- Ties the left and right skid legs of a 110 kg quadcopter together, about 200 mm above the ground, so that they don't spread on landing.
- Each end enters a blind socket in a fitting on the leg: 18.25 mm bore, 34 mm deep. The two sockets are in line, and their floors are 416.3 mm apart.
- The legs lean 11 degrees. Taking a hard landing as three times the full weight on one skid's two legs, the brace carries about 320 N along its length.
- No certified aluminium welder is available, and the sockets have no cross holes.
- It stands in wet grass and mud, and must not hold water.
- 120 a year.

With no welding and no cross holes, the ends have to be bonded, and the sockets are the right shape for it. An 18 mm tube leaves 0.125 mm all round for epoxy. Over 34 mm that is 1,900 mm² of bond, so 320 N puts less than 0.2 MPa on it.

I saw the brace to 416 mm from 18 x 2.5 mm 6061-T6 tube. That leaves 0.3 mm between the socket floors. Buckling is remote: even with pinned ends the tube would take over 14 kN.

Pushing a tube into two blind sockets full of epoxy traps air, which would force the glue back out. One 3 mm hole through one wall at mid-length lets it escape. Fitted facing down, the same hole drains the tube. The brace is powder coated against the mud, except at its ends, which stay bare for the bond.

The model, in build123d:

```python
"""Brace, drawn upright: z runs along the tube from one end. Fitted, it lies level across the aircraft, its -y side with the hole facing down.
The legs' points are in the aircraft's own axes, with z = 0 on the ground."""

import math
from typing import NamedTuple
from build123d import *

ARM_Z = 556                                   # height of the arms' and the rails' middle
BOX_H = 60
FRAME_LOW = ARM_Z - BOX_H / 2
SKID_D = 28
SKID_Y = 265
SKID_LEAN = 11
LEG_TOP_X = 351
SKID_POINTS = [(416, 165), (383, 0), (240, 0), (122, 105)]  # knee, foot and arch: along x, and up the loop's plane
BRACE_D, BRACE_WALL, BRACE_UP, BRACE_SUNK = 18, 2.5, 188, 21  # the brace ends this far from the leg's axis
PITCH = {3: 0.5, 4: 0.7, 5: 0.8, 6: 1, 8: 1.25, 10: 1.5}
UP = (Align.CENTER, Align.CENTER, Align.MIN)
Y = Vector(0, 1, 0)


def sin(a): return math.sin(math.radians(a))


def cos(a): return math.cos(math.radians(a))


class Drilled(NamedTuple):
    """A hole from its mouth. kind: drill, flat (bottom), ream, tap, or blind (tapped, and drilled two pitches deeper)."""
    at: tuple
    along: Vector
    d: float
    depth: float
    kind: str = "drill"
    lead: float = 0  # chamfer at the mouth


def drill(holes):
    for h in holes:
        with Locations(Plane(h.at, z_dir=h.along)):
            Cylinder(h.d / 2, h.depth, align=UP, mode=Mode.SUBTRACT)
            if h.kind == "blind":
                Cylinder((h.d - PITCH[h.d]) / 2, h.depth + 2 * PITCH[h.d], align=UP, mode=Mode.SUBTRACT)
            if h.lead:
                Cone(h.d / 2 + h.lead, h.d / 2, h.lead, align=UP, mode=Mode.SUBTRACT)


def on_loop(x, up):
    return Vector(x, SKID_Y - up * sin(SKID_LEAN), SKID_D / 2 + up * cos(SKID_LEAN))


LEG_UP = (FRAME_LOW - SKID_D / 2) / cos(SKID_LEAN)
LEG_TOP, KNEE = on_loop(LEG_TOP_X, LEG_UP), on_loop(*SKID_POINTS[0])
BRACE_AT = KNEE + (LEG_TOP - KNEE) * ((BRACE_UP - SKID_POINTS[0][1]) / (LEG_UP - SKID_POINTS[0][1]))
BRACE_L = 2 * math.floor(BRACE_AT.Y - BRACE_SUNK)
BRACE_HOLES = [Drilled((0, -BRACE_D / 2, BRACE_L / 2), Y, 3, BRACE_D / 2)]  # lets the air out as the brace is bonded

with BuildPart() as brace:
    Cylinder(BRACE_D / 2, BRACE_L, align=UP)
    Hole(BRACE_D / 2 - BRACE_WALL)
    drill(BRACE_HOLES)

result = brace.part
```
